Body of a tracked robot, 300 a year, dry dusty ground. Datum, mm: x rearward, y from mid-plane, z up from lid top.

Side parts bear at y=±96. Per wall (x,z):
- M5 ties: (-149.1,-54.9) (-99.1,-55.4) (-49.1,-55.8) (1,-56.2) (51,-56.7) (149.3,-46.6) (-163.5,-19.8) (-64,-21.2) (36.1,-22.6) (176.7,-23.4)
- motor: 12 boss (224.9,-31.1); six M3, 31 circle about (220.4,-36.5), first at 80°
- idler nut, foot 10 square, tongue 5.7, sliding (-232,-26.1) to (-221,-25.8)
- M3 hinge (180.5,-6)
- M4 ledge (-192,-26) (-178.5,-26)
- M3 cover (214.5,-12) (228,-16)
- M12 socket at y=-96, 12 mm hole plug at y=96 (-208.5,-9.5)

Front, x=-242.5 (y,z): M10 lamps (±73,-16.5), M4 deck (±51,-10).
Floor (x,y): M3 standoffs (42.5,±43.5) (157.5,±43.5), M4 studs (-86.5,0) (6.5,0).

Lid flanges reach z=-10, x=-189 to 173, and bear after sinking 0.3. Stay behind the track's rise, (-216,-65) to (-245,-37).

Loads: lid 200 N; per side 134 N weight, 274 N track pull.

Nearly every interface is a hole in a flat face, so I cut one blank of 1.5 mm S235 by laser and fold it, then powder coat it. At 300 a year that needs no tooling, and the holes in each face keep their places relative to each other; between faces the folds add their own error. The clinch nuts, studs and standoffs are pressed in before coating, and their threads masked. The socket's 12.1 mm hole is masked too: a coat of 0.08 mm would leave 11.94 mm for its 12 mm neck.

The floor lies at z=-68. The front rises from it in two slopes and an upright lamp panel, all behind the track's line. The tail has one 45-degree lip. The walls fold up from the floor only, with a 1.5 mm notch at each end of the bend. The end panels stop 0.25 mm short of the walls, so there is nothing to weld; the screwed-in ledge and cover tie the walls together.

The wall tops step down to z=-10.3, where the lid's flanges land after their 0.3 mm. The idler's slot is 23 x 6 mm: 11 mm of travel, the 10 mm nut and 2 mm spare. It is tilted 1.5 degrees to follow the slide. A 6 mm radius lug surrounds the hinge pin.

The part in CadQuery (millimetres):

```python
"""Hull tub."""

import math
import cadquery as cq

LEFT, RIGHT = -1, 1
SIDES = {LEFT: "left", RIGHT: "right"}
SHEET = 1.5
RELIEF = 1.5  # width of the notch at the end of a bend
CLEAR = {3: 3.4, 4: 4.5, 5: 5.5}  # ISO 273 medium
CLINCH = {3: (4.2, 6.3, 1.5), 4: (5.4, 7.9, 2), 5: (6.4, 8.7, 2)}  # self-clinching nuts: shank, body, height
RAKE, DECK_Z = 1.5, 100.5  # nose up; height of the lid at x = 0
HALF = 96  # outer face of a side wall
INSIDE = HALF - SHEET
DEPTH = 68
NOSE = -242.5
TUB_SECTION = [(NOSE, -SHEET), (NOSE, -36), (-222, -56.5), (-196, -DEPTH), (218, -DEPTH), (241.5, -44.5)]  # both ends slope as the tracks do, which meet a step first
SEAM = 0.25  # between folded panels
LID_FRONT = -189
LID_FLANGE = 10
LID_CORNER = 5
LID_GAP = 0.7
LID_SINK = 0.3  # under a payload the flanges come down on the walls
HINGE, HINGE_LUG = (180.5, -6), 6  # the lug is the wall round the stud
COVER_KNEE = 222
TAIL = 243.5
COVER_SCREWS = [(214.5, -12), (228, -16)]
TAB_Y = 51
TAB_W = 14
TAB_SCREW_Z = -10
LEDGE_SCREWS = [(-192, -26), (-178.5, -26)]
LAMP_Y = 73
LAMP_Z = -16.5
LAMP_NECK = 10
PORT, PORT_HOLE = (-208.5, -9.5), 12.1
ARM_PITCH = 50
LOW_TIES = [(-150.5 + k * ARM_PITCH, 49.5 - k * 1.75) for k in range(5)]
STAY_TIE = (35.5, 77)
TIES = [*LOW_TIES, (148, 50), (-164, 85), (-64.5, 81), STAY_TIE, (176, 72.5)]
IDLER = (-227.6, 80.5)
SLACKEN, TAKE_UP = 6, 5  # the idler slides so far back to free the track, and so far forward for a worn one
T_SLOT, T_NUT = 6, (5.7, 10, 4, 8)  # DIN 508, M5 x 6: tongue, square foot, height of the foot, height
SPROCKET = (224, 63.5)
SHAFT_OFFSET = 7
BOSS_D = 12
MOTOR_PCD = 31
MOTOR_CLOCK = 50
BATTERY_X, BATTERY = -40, (70, 57, 39)
CLAMP_PLAY = 0.5
CLAMP_HALF = BATTERY[0] / 2 + CLAMP_PLAY + SHEET
CLAMP_SCREW = CLAMP_HALF + 9.5
BOARD_X = 100
BOARD = (124, 96)
BOARD_HOLES = [(i * (BOARD[0] / 2 - 4.5), j * (BOARD[1] / 2 - 4.5)) for i in (-1, 1) for j in (-1, 1)]
STANDOFF_D = 4.2


def polar(centre, radius, degrees):
    return centre[0] + radius * math.cos(math.radians(degrees)), centre[1] + radius * math.sin(math.radians(degrees))


def bearing_to(a, b):
    """The direction from a to b, in degrees."""
    return math.degrees(math.atan2(b[1] - a[1], b[0] - a[0]))


def on_wall(point):
    """A point of the running gear in the hull's frame."""
    return polar((0, 0), math.dist((0, DECK_Z), point), bearing_to((0, DECK_Z), point) + RAKE)


MOTOR_AT = polar(on_wall(SPROCKET), -SHAFT_OFFSET, MOTOR_CLOCK)
MOTOR_SCREWS = [polar(MOTOR_AT, MOTOR_PCD / 2, MOTOR_CLOCK + 30 + 60 * k) for k in range(6)]


def outline(corners):
    """A polygon; a third number rounds that corner."""
    sketch = cq.Sketch().face(cq.Wire.makePolygon([cq.Vector(*c[:2]) for c in corners], close=True))
    for x, y, radius in (c for c in corners if len(c) == 3):
        sketch = sketch.reset().vertices(cq.NearestToPointSelector((x, y, 0))).fillet(radius)
    return sketch.reset()


def folded(points, t):
    """The section of a bent sheet, which lies to the left of the points. Inside radii are one thickness."""
    ways = [bearing_to(a, b) for a, b in zip(points, points[1:])]
    near, far = [points[0]], [polar(points[0], t, ways[0] + 90)]
    for point, before, after in zip(points[1:], ways, ways[1:]):
        turn = (after - before + 180) % 360 - 180
        near.append((*point, 2 * t if turn > 0 else t))
        far.append((*polar(point, t / math.cos(math.radians(turn / 2)), before + turn / 2 + 90), t if turn > 0 else 2 * t))
    return outline([*near, points[-1], polar(points[-1], t, ways[-1] + 90), *far[::-1]])


bend = HALF - 2 * SHEET
(front, _), (rear, _) = TUB_SECTION[3:5]
fold_from, fold_to = front + 2.5, rear - 3
sill = 2 * SHEET - DEPTH
wall_rear, wall_knee = TAIL - SHEET - SEAM, COVER_KNEE - 1.1
step, seat = HINGE[0] - HINGE_LUG, -LID_FLANGE - LID_SINK
wall_front, corner = LID_FRONT - LID_GAP, LID_CORNER + LID_GAP
lug_end = HINGE[0] + math.sqrt(HINGE_LUG**2 - (HINGE[1] + SHEET) ** 2)

# lamp panel, glacis, floor and rear lip
tub = (
    cq.Workplane("XZ", origin=(0, INSIDE - SEAM, 0))
    .placeSketch(folded(TUB_SECTION, SHEET))
    .extrude(2 * (INSIDE - SEAM))
)
notches = (
    cq.Workplane("XY", origin=(0, 0, -DEPTH))
    .pushPoints([((fold_from + fold_to) / 2, side * HALF) for side in SIDES])
    .box(fold_to - fold_from + 2 * RELIEF, 2 * (HALF - bend), 4 * SHEET)
)
channel = (
    cq.Workplane("YZ", origin=(fold_from, 0, 0))
    .placeSketch(folded([(-HALF, sill + 1), (-HALF, -DEPTH), (HALF, -DEPTH), (HALF, sill + 1)], SHEET))
    .extrude(fold_to - fold_from)
)
wall = (
    cq.Workplane("XZ", origin=(0, HALF, 0))
    .polyline([*TUB_SECTION[:3], (front - 6.8, sill), (rear + 3, sill), (wall_rear, sill + wall_rear - rear - 3),
               (wall_rear, wall_knee - wall_rear - SHEET), (wall_knee, -SHEET)])
    .lineTo(lug_end, -SHEET)
    .threePointArc((HINGE[0], HINGE[1] + HINGE_LUG), (step, HINGE[1]))
    .lineTo(step, seat)
    .lineTo(wall_front + corner, seat)
    .tangentArcPoint((-corner, corner), relative=True)
    .lineTo(wall_front, -SHEET)
    .close()
    .extrude(SHEET)
)
tub = tub.cut(notches).union(channel).union(wall).union(wall.mirror("XZ"))

# through both walls
for d, places in ((CLEAR[5], [on_wall(tie) for tie in TIES]), (CLEAR[4], LEDGE_SCREWS), (CLEAR[3], COVER_SCREWS + MOTOR_SCREWS),
                  (BOSS_D + 0.3, [on_wall(SPROCKET)]), (PORT_HOLE, [PORT]), (3, [HINGE])):
    tub = tub.cut(cq.Workplane("XZ", origin=(0, HALF, 0)).pushPoints(places).circle(d / 2).extrude(2 * HALF))
slot = cq.Sketch().rect(SLACKEN + TAKE_UP + T_NUT[1] + 2, T_SLOT, angle=RAKE).vertices().fillet(0.8).reset()
tub = tub.cut(
    cq.Workplane("XZ", origin=(0, HALF, 0))
    .pushPoints([polar(on_wall(IDLER), (SLACKEN - TAKE_UP) / 2, RAKE)])
    .placeSketch(slot)  # way of the idler's T-slot nut
    .extrude(2 * HALF)
)

# lamp panel
tub = tub.cut(
    cq.Workplane("YZ", origin=(NOSE, 0, 0))
    .pushPoints([(side * LAMP_Y, LAMP_Z) for side in SIDES])
    .circle(LAMP_NECK / 2 + 0.15)
    .pushPoints([(side * TAB_Y, TAB_SCREW_Z) for side in SIDES])
    .circle(CLINCH[4][0] / 2)
    .pushPoints([(side * TAB_Y, -SHEET) for side in SIDES])
    .rect(TAB_W + 1, 2 * SHEET)
    .extrude(SHEET)
)

# floor
tub = tub.cut(
    cq.Workplane("XY", origin=(0, 0, -DEPTH))
    .pushPoints([(BOARD_X + x, y) for x, y in BOARD_HOLES])
    .circle(STANDOFF_D / 2)
    .pushPoints([(BATTERY_X + way * CLAMP_SCREW, 0) for way in (-1, 1)])
    .circle(2)
    .extrude(SHEET)
)

result = tub
```
